This upright plate fixes the ankle servo to a walking robot's foot. Origin at the middle of its lower edge, on the foot's upper face, mm.

- Servo: lies on its side behind the plate, gear end forward through it. Case 22.8 wide and 12.2 high, centred at x 0, z 18. Lugs bear on the back, 32.2 over all, with M2 holes 28 apart.
- The servo's shaft is the ankle axis, at x -5.4, z 18. Screw tips under the leg's top pass over the plate 26.5 from that axis as the foot rolls 90 degrees each way.
- Foot: a 3 mm sheet with slots of 9.3 x 3.3 at x ±13, and a hole for an M3 screw from below at x 0.
- Torque: up to 0.18 N m.
- It must unscrew for repair. 4,000 are needed a year, without moulds.

The lugs span 32.2 mm, so the plate is 35 mm wide. It is 29 mm high, which leaves 4.7 mm above the servo's window. The far top corner then swings about 25 mm from the ankle axis and passes 1.7 mm under those screw tips. Both top corners are rounded to 2 mm.

It is laser-cut from 3 mm acrylic, which suits the foot's 3.3 mm slots and needs no tooling. The window is 23.2 x 12.6 mm, with a 2.2 mm hole on each side. At stall the lug screws see 180 / 28 = 6.4 N, so the 1.3 mm of acrylic between hole and window is enough.

Two 9 mm tabs stand at the ends of the lower edge, as far apart as the width allows, to resist the roll. Between them an 8 mm deep T-shaped slot takes an M3 nut, with 3.7 mm left below the window.

CAD program (FreeCAD, mm):

```python
"""Ankle plate, drawn lying flat: y is the height above the foot, and the servo's lugs bear on the face at z = 0."""

import FreeCAD as App
import Part
from FreeCAD import Vector

T = 3
PLAY = 0.2  # of a bought part in its opening
M3_HOLE = 3.2
M2_HOLE = 2.2
SLOT_DEPTH, NUT_SEAT, NUT_POCKET = 8, 3, (5.7, 2.6)  # T-slot for an ISO 4032 M3 nut
SERVO_L = 22.8
SERVO_W = 12.2
LUG_PITCH = 28
WINDOW = (SERVO_L + 2 * PLAY, SERVO_W + 2 * PLAY)
ANKLE_H = 18  # axis above the foot plate
ANKLE_PLATE_W, ANKLE_PLATE_H, ANKLE_PLATE_R = 35, 29, 2
ANKLE_TAB = 9
ANKLE_TAB_PITCH = ANKLE_PLATE_W - ANKLE_TAB


def block(width, height, x, y):
    """A box through the plate's thickness, centred on (x, y)."""
    return Part.makeBox(width, height, T, Vector(x - width / 2, y - height / 2, 0))


def t_slot(edge=0, way=1):
    """A screw's channel and its nut's pocket, entering the plate from y = edge."""
    channel = block(M3_HOLE, SLOT_DEPTH, 0, edge + way * SLOT_DEPTH / 2)
    pocket = block(*NUT_POCKET, 0, edge + way * (NUT_SEAT + NUT_POCKET[1] / 2))
    return channel.fuse(pocket).removeSplitter()


def servo_seat(x, y, angle=0):
    """Window and lug holes for a 9 g servo."""
    window = block(*WINDOW, x, y)
    holes = [
        Part.makeCylinder(M2_HOLE / 2, T, Vector(x + side * LUG_PITCH / 2, y, 0))
        for side in (-1, 1)
    ]
    seat = Part.makeCompound([window] + holes)
    seat.rotate(Vector(x, y, 0), Vector(0, 0, 1), angle)
    return seat.Solids


plate = block(ANKLE_PLATE_W, ANKLE_PLATE_H, 0, ANKLE_PLATE_H / 2)
top_corners = [
    e for e in plate.Edges
    if abs(e.CenterOfMass.y - ANKLE_PLATE_H) < 0.01 and abs(e.CenterOfMass.z - T / 2) < 0.01
]
plate = plate.makeFillet(ANKLE_PLATE_R, top_corners)
tabs = [block(ANKLE_TAB, T, side * ANKLE_TAB_PITCH / 2, -T / 2) for side in (-1, 1)]
plate = plate.multiFuse(tabs).removeSplitter()
plate = plate.cut(servo_seat(0, ANKLE_H))
plate = plate.cut(t_slot())

result = plate.removeSplitter()
Part.show(result)
```
